This part holds the steering spindle of one wheel on a hand-pushed indoor base, and three are needed a year. Heights count from the underside of the plate it hangs from, which has four M5 threads on a 70 mm circle, a 6 mm dowel standing out at 35 mm radius, 22.5° clockwise from one of them as seen from above, and a 51 mm hole that runs 26 mm up through plate and frame; two 42 mm bearings with a spacer fill the space from 13 mm below to 20 mm above, a 32 mm nut turns over them, an encoder with a 20 mm pilot and three M2.5 screws on 33 mm sits 58 mm up, its cable box toward the dowel's side and one screw opposite, and a 60 mm cap with four M3 screws on 51 mm presses on the outer rings from below. The wheel brings 440 N upward and 310 N sideways at the floor, 157 mm down, and a 54 mm pulley hub turns 20 mm below the plate.

Bearings and encoder must share one axis, so a single turned piece carries both. I turn it from 6061-T6: first the outside that fits the plate, then, held in soft jaws, the 42 mm bore and the 20 mm encoder seat in one chucking.

The upper outer ring stops against a shoulder 20 mm above the plate's underside, which takes the wheel's upward load. The shoulder's 36 mm bore lets the 32 mm nut pass as the spindle goes in from below. A 50.96 mm barrel fits the plate and leaves a 4.5 mm wall round the bearings.

The flange is 84 mm across and 7 mm thick. Below it the barrel is 60 mm, which gives the M3 threads their metal and still clears the M5 heads by 0.75 mm. The 9 mm roof takes the encoder's threads. The dowel's hole is 6.2 mm, because the barrel already centres the part and the dowel only sets its angle.

CAD program (CadQuery, mm):

```python
"""Bearing housing. z = 0 is its lower end, 15 mm below the plate's underside; constants named _Z and _TOP count from the floor, 157 mm below that underside."""

import math
import cadquery as cq

LEAD_IN = 0.5
FIT = 0.04  # clearance of a spigot, taken off the shaft
PITCH = {2.5: 0.45, 3: 0.5, 4: 0.7, 5: 0.8, 6: 1, 8: 1.25, 20: 1}  # ISO threads; M20 is fine
CLEAR = {2.5: 2.9, 3: 3.4, 4: 4.5, 5: 5.5, 6: 6.6, 8: 9}  # clearance holes
DRILL_POINT = 118
FRAME_TOP, FRAME_T = 183, 16
FRAME_Z = FRAME_TOP - FRAME_T
DISC_HOLE_R = 35
DOWEL_HOLE_D = 6.2
PLATE_T = 10
PLATE_Z = FRAME_Z - PLATE_T
HOUSING_D, HOUSING_TOP = 51, 215
BEARING_CAP_D, BEARING_CAP_Z, BEARING_CAP_T, BEARING_CAP_GAP = 60, 138, 3, 1  # the gap lets the cap clamp the outer rings
BEARING_CAP_SCREW_R, BEARING_CAP_THREAD = 25.5, 8
HOUSING_Z = BEARING_CAP_Z + BEARING_CAP_T + BEARING_CAP_GAP
HOUSING_FLANGE_D, HOUSING_FLANGE_T, HOUSING_SCREW_TURN = 84, 7, 22.5
STEER_BEARING = (20, 42, 12)  # 7004, a matched pair, back to back
STEER_BEARING_Z, SPACER_L = 144, 9  # both spacers are ground to one length, which keeps the pair's own preload
UPPER_BEARING_Z = STEER_BEARING_Z + STEER_BEARING[2] + SPACER_L
NUT_Z = UPPER_BEARING_Z + STEER_BEARING[2]
SHOULDER_D = 36
HOUSING_ROOF = 9
ENCODER_SCREW_R = 16.5
ENCODER_PILOT_D = 20


def polar(r, angle):
    return r * math.cos(math.radians(angle)), r * math.sin(math.radians(angle))


def ring_of(r, count, start=0):
    return [polar(r, start + 360 * k / count) for k in range(count)]


def turned_to(points, angle):
    c, s = polar(1, angle)
    return [(x * c - y * s, x * s + y * c) for x, y in points]


def chamfered(profile):
    """(radius, z) corners of a turned section given as (diameter, z) or (diameter, z, chamfer)."""
    corners, out = [cq.Vector(p[0] / 2, p[1]) for p in profile], []
    for k, (p, here) in enumerate(zip(profile, corners)):
        near = (corners[k - 1], corners[(k + 1) % len(corners)])
        out += [here + (other - here).normalized() * p[2] for other in near] if len(p) > 2 else [here]
    return [(v.x, v.y) for v in out]


def turned(profile):
    return cq.Workplane("XZ").polyline(chamfered(profile)).close().revolve(360, (0, 0), (0, 1))


def tap_drill(d):
    return 6.8 if d == 8 else round(d - PITCH[d], 2)


def drill_depth(d, thread):
    """Full-diameter depth of the tap drill under a blind thread."""
    return math.ceil(thread + 2 * PITCH[d])


def drill_point(d):
    return d / 2 / math.tan(math.radians(DRILL_POINT / 2))


def tapped(d, thread):
    """A blind tapped hole, from z = 0 upward."""
    core, deep = tap_drill(d), drill_depth(d, thread)
    return turned([(0, 0), (d, 0), (d, thread), (core, thread), (core, deep), (0, deep + drill_point(core))])


HOUSING_SCREWS = ring_of(DISC_HOLE_R, 4, HOUSING_SCREW_TURN)
BEARING_CAP_SCREWS = ring_of(BEARING_CAP_SCREW_R, 4, HOUSING_SCREW_TURN + 45)
DOWEL_AT = (-DISC_HOLE_R, 0)
ENCODER_SCREWS = ring_of(ENCODER_SCREW_R, 3, 60)  # in the encoder's own frame, its cable box along +x; on the housing the box points along -x, to the dowel's side
HOUSING_ENCODER_SCREWS = turned_to(ENCODER_SCREWS, 180)
HOUSING_H = HOUSING_TOP - HOUSING_Z
HOUSING_SEAT = PLATE_Z - HOUSING_Z  # the flange's upper face
HOUSING = [(STEER_BEARING[1], 0, LEAD_IN), (BEARING_CAP_D, 0, LEAD_IN), (BEARING_CAP_D, HOUSING_SEAT - HOUSING_FLANGE_T),
           (HOUSING_FLANGE_D, HOUSING_SEAT - HOUSING_FLANGE_T, LEAD_IN), (HOUSING_FLANGE_D, HOUSING_SEAT, LEAD_IN), (HOUSING_D - FIT, HOUSING_SEAT),
           (HOUSING_D - FIT, HOUSING_H, 2 * LEAD_IN), (ENCODER_PILOT_D, HOUSING_H, LEAD_IN), (ENCODER_PILOT_D, HOUSING_H - HOUSING_ROOF),
           (SHOULDER_D, HOUSING_H - HOUSING_ROOF), (SHOULDER_D, NUT_Z - HOUSING_Z), (STEER_BEARING[1], NUT_Z - HOUSING_Z)]

cap_thread = tapped(3, BEARING_CAP_THREAD).val()
cap_threads = cq.Workplane("XY").pushPoints(BEARING_CAP_SCREWS).eachpoint(lambda place: cap_thread.moved(place))
seat = cq.Workplane("XY", origin=(0, 0, HOUSING_SEAT))
top = cq.Workplane("XY", origin=(0, 0, HOUSING_H))

housing = (
    turned(HOUSING)
    .cut(cap_threads)
    .copyWorkplane(seat)
    .pushPoints(HOUSING_SCREWS)
    .hole(CLEAR[5])
    .copyWorkplane(seat)
    .pushPoints([DOWEL_AT])
    .hole(DOWEL_HOLE_D)
    .copyWorkplane(top)
    .pushPoints(HOUSING_ENCODER_SCREWS)
    .hole(2.5, HOUSING_ROOF)
)

result = housing
```
